Loaded, a feeder cart weighs about 129 kg and rolls on four swivel casters. Each caster has an M12 stem, 22 mm long, above a seat 95 mm from the floor. The cart's frame above it is a 38.1 mm square steel tube with its underside at 170 mm. Design the piece between them. To one side the frame's end plate is 54 mm from the caster's axis, and to the other a sheet tray is 39 mm away. On an uneven floor two casters may carry everything, and a wheel that strikes a sill takes 200 N sideways at the floor. 4,800 are needed a year.

The gap from seat to tube is 170 − 95 = 75 mm, so the simplest piece is a 75 mm length of square S235 bar. It is sawn, tapped in one end and welded to the tube by the other.

I choose 31.75 mm bar. It stays about 3.2 mm inside the tube's sides, where the tube's rounded corners leave a groove for the weld, and it clears the end plate and the tray.

The M12 thread is 32 mm deep. The 22 mm stem screws fully home, so the caster's seat takes the load and not the thread's end.

With two casters down, each block carries 129 × 9.81 / 2 = 633 N, under 1 MPa of plain compression in the full bar. The sill matters more: 200 N at the floor has a lever of 170 mm to the weld, or 34 N m. On a modulus of 31.75³ / 6 = 5,330 mm³ that is 6.4 MPa.

The model, in CadQuery:

```python
"""Caster block. It stands on z = 0, the caster's seat, 95 above the floor; its top is welded to the tube."""

import cadquery as cq

CART_TUBE_Z = 170
CASTER_TOP = 95

caster_block = (
    cq.Workplane("XY")
    .box(31.75, 31.75, CART_TUBE_Z - CASTER_TOP, centered=(True, True, False))
    .faces("<Z")
    .workplane()
    .hole(12, 32)
)

result = caster_block
```
